- Dead front of a 400 V panel: the operator works six switches through it, and no gap may exceed 12 mm.
- Datum: middle of its back face, seen from the front.
- Switch fronts, 96 x 92 at their rims, 23 behind the datum, with 1° draft. Centres: x -207.5, -62.5, 79.5 and 259.5 at y -180; x -202.5 and 84.5 at y 100.
- Four 22 mm lamps: x ±25 and ±75, y 400.
- Hinge: 8 mm shoulder screws above and below, at x -314, 11 forward, in brackets 943.2 apart. It opens 120°.
- Two captive quarter-turn screws, in 13 mm seats: x 314, y ±440.
- The cabinet's opening is 660 wide. Its lips' front is 27 forward.
- The outer door opens first, to 120° too. When both stand open, its hinge-side flange lies across this door's top and bottom flanges at x -282, from 7.5 forward.
- Two M6 earth studs are welded on: behind at x -275, y -410, and in front at x -255, y -280.
- Clear guards lie 6 behind, out to x 326.
- Indoors; 600 a year.

What matters here is small gaps round six switch fronts on a door that still swings clear. One sheet of 1 mm DC01, laser-cut and folded, puts every opening in place in a single cut.

The windows are 99 x 95. At the door the fronts have tapered by 23 x tan 1° = 0.4 mm a side, so the real gap is about 1.9 mm, far below 12.

The door is 650 x 940, which leaves 5 mm to each lip and 1.6 mm for a washer at each pivot. Its 20 mm flanges stiffen it and carry the pivot holes, 8.3 mm for the 8 mm shoulders. They point to the operator. Turned back, the right one would run into the guards 6 mm behind.

When the door stands open at 120°, its top and bottom flanges would cut into the cabinet's lip and the outer door's flange. A notch 26 wide and 14.5 deep in each lets both in: the lip comes 3 mm deep, the outer door's flange 12.5.

With the door shut, an uncovered notch is a gap of 26 x 14.5 mm, which misses the limit of 12: a finger can pass through it and over the door's edge. Pivot brackets that end at x -301 leave both notches uncovered, so their designer is asked to lengthen them by 31 mm, to x -270. That is 3 mm past the notches, which they then cover at 1.6 mm. The door keeps to the limit only with these longer brackets. The model shows the door's sheet alone, without the brackets or the earth studs.

The two 13 mm holes are reamed for the screws' clinched ferrules. Powder follows the welding of the earth studs.

The model, in CadQuery:

```python
"""Inner door. The dead front, seen from the front; its flanges point to the operator"""

import cadquery as cq

HEIGHT = 1000
CORNER_GAP = 0.3  # between the flanges of a tray
INNER_SHEET, INNER_WIDTH, INNER_HEIGHT, INNER_FLANGE, INNER_Y = 1, 650, 940, 20, 268
WINDOW_GAP = 1.5
LIP_NOTCH_AT, LIP_NOTCH = 28, (26, 14.5)
PIVOT_X = 314
PIVOT_Y = 279
PIVOT_D = 8
INNER_SCREW_PITCH = 880
FERRULE_HOLE = 13
LAMPS, LAMP_ROW, LAMP_PITCH = ("output 1", "output 2", "isolator", "bypass"), 900, 50
LAMP_HOLE = 22.5
UNIT_PITCH, MAIN_PITCH = 35, 45
FRONT_SIZE = (96, 92)
FRONT_CORNER = 5
HANDLE_AT = (68, -10)
UNIT_ROW = 330
MAIN_ROW = 610
ISOLATOR_U, OUTPUT_2_U, BYPASS_U, MAINS_U = -225, -80, 62, 242  # middles of four columns each
SWITCHES = {  # u, row, poles, pitch, auxiliary contacts
    "input 1": (BYPASS_U + UNIT_PITCH / 2, UNIT_ROW, 3, UNIT_PITCH, 1),
    "input 2": (MAINS_U + UNIT_PITCH / 2, UNIT_ROW, 3, UNIT_PITCH, 1),
    "output 1": (ISOLATOR_U, UNIT_ROW, 4, UNIT_PITCH, 1),
    "output 2": (OUTPUT_2_U, UNIT_ROW, 4, UNIT_PITCH, 1),
    "isolator": (ISOLATOR_U, MAIN_ROW, 4, MAIN_PITCH, 2),
    "bypass": (BYPASS_U, MAIN_ROW, 4, MAIN_PITCH, 2),
}


def spaced(count, pitch, middle=0):
    return [middle + (k - (count - 1) / 2) * pitch for k in range(count)]


def mechanism_pole(poles, pitch):
    """The mechanism stands over L2."""
    return spaced(poles, pitch)[-2]


def folded(plane, half, run, flange, thick):
    """A sheet with two flanges folded up, extruded by run to both sides of the plane."""
    fold = 2 * thick
    return (
        cq.Workplane(plane)
        .moveTo(-half, flange)
        .lineTo(-half, fold)
        .tangentArcPoint((fold - half, 0), relative=False)
        .lineTo(half - fold, 0)
        .tangentArcPoint((half, fold), relative=False)
        .lineTo(half, flange)
        .lineTo(half - thick, flange)
        .lineTo(half - thick, fold)
        .tangentArcPoint((half - fold, thick), relative=False)
        .lineTo(fold - half, thick)
        .tangentArcPoint((thick - half, fold), relative=False)
        .lineTo(thick - half, flange)
        .close()
        .extrude(run, both=True)
    )


def tray(width, length, flange, thick):
    """A sheet on z = 0 with four flanges folded up; its corners are relieved."""
    fold = 2 * thick
    above_bend = cq.Workplane("XY", origin=(0, 0, fold + thick))
    sides = (
        above_bend.pushPoints([(x, 0) for x in spaced(2, width - thick)])
        .rect(thick, length - 2 * thick - CORNER_GAP)
        .extrude(flange - fold - thick)
    )
    ends = (
        above_bend.pushPoints([(0, y) for y in spaced(2, length - thick)])
        .rect(width - 2 * thick - CORNER_GAP, thick)
        .extrude(flange - fold - thick)
    )
    return (
        folded("XZ", width / 2, length / 2 - fold, flange, thick)
        .union(folded("YZ", length / 2, width / 2 - fold, flange, thick))
        .union(sides)
        .union(ends)
    )


windows = (
    cq.Workplane("XY")
    .pushPoints([(u + mechanism_pole(poles, pitch), row + HANDLE_AT[1] - HEIGHT / 2) for u, row, poles, pitch, _ in SWITCHES.values()])
    .rect(FRONT_SIZE[0] + 2 * WINDOW_GAP, FRONT_SIZE[1] + 2 * WINDOW_GAP)
    .extrude(INNER_SHEET)
    .edges("|Z")
    .fillet(FRONT_CORNER)
)
ferrule_holes = (
    cq.Workplane("XY")
    .pushPoints([(PIVOT_X, y) for y in spaced(2, INNER_SCREW_PITCH)])
    .circle(FERRULE_HOLE / 2)
    .extrude(INNER_SHEET)
)
lamp_holes = (
    cq.Workplane("XY")
    .pushPoints([(x, LAMP_ROW - HEIGHT / 2) for x in spaced(len(LAMPS), LAMP_PITCH)])
    .circle(LAMP_HOLE / 2)
    .extrude(INNER_SHEET)
)
pivot_holes = (
    cq.Workplane("XZ")
    .center(-PIVOT_X, PIVOT_Y - INNER_Y)
    .circle((PIVOT_D + 0.3) / 2)
    .extrude(INNER_HEIGHT / 2, both=True)
)
lip_notches = (  # clears the lip and the outer door when it is open; the pivot brackets must be lengthened to x -270, to cover them when it is shut
    cq.Workplane("XZ")
    .center(LIP_NOTCH_AT - PIVOT_X, INNER_FLANGE)
    .rect(LIP_NOTCH[0], 2 * LIP_NOTCH[1])
    .extrude(INNER_HEIGHT / 2, both=True)
    .edges("|Y")
    .fillet(3)
)

result = (
    tray(INNER_WIDTH, INNER_HEIGHT, INNER_FLANGE, INNER_SHEET)
    .cut(windows)
    .cut(ferrule_holes)
    .cut(lamp_holes)
    .cut(pivot_holes)
    .cut(lip_notches)
)
```
